Inside a crawler's sealed battery case, a 1.22 kg block of cells must not rattle or lift when the machine is knocked or turned over. The block's flat top measures 115.4 x 133.4 mm and lies 2 mm under the cover; from its centre, a relief vent with an M16 thread and a 12 mm opening sits in the cover 36 mm towards the front, and gas from the cells has to reach it from the gap round the block. The yearly need is 100.

The gap is only 2 mm and varies with the cell block, so a soft layer has to take it up. I use foam 3 mm thick, squeezed by a third. It presses on the block all the time and follows its tolerance.

The pad is 108 x 126 mm. It covers most of the top but stays about 3.7 mm inside the block's edge, so it can't be pinched under the cover's rim.

A full sheet would close the vent. A slot 24 mm wide therefore runs from the front edge to beyond the vent, with a round end centred under it. Gas rises round the block and flows along this slot. The flat outline is cut from sheet in one stroke.

The part in build123d (millimetres):

```python
"""Battery pad."""

from build123d import *

CASE_W = 120
CASE_L = 138
CASE_R = 8.5
PAD_T = 3
VENT_Y = -36
VENT_THREAD = 16


def battery_outline(grow=0, y=0):
    """The battery case's outside, or a line so far outside it."""
    with BuildSketch() as outline:
        with Locations((0, y)):
            RectangleRounded(CASE_W + 2 * grow, CASE_L + 2 * grow, CASE_R + grow)
    return outline.sketch


with BuildPart() as pad:
    with BuildSketch():
        add(battery_outline(-6))
        with Locations((0, -CASE_L / 2)):  # the way to the vent
            SlotCenterToCenter(CASE_L + 2 * VENT_Y, VENT_THREAD + 8, rotation=90, mode=Mode.SUBTRACT)
    extrude(amount=PAD_T)

result = pad.part
```
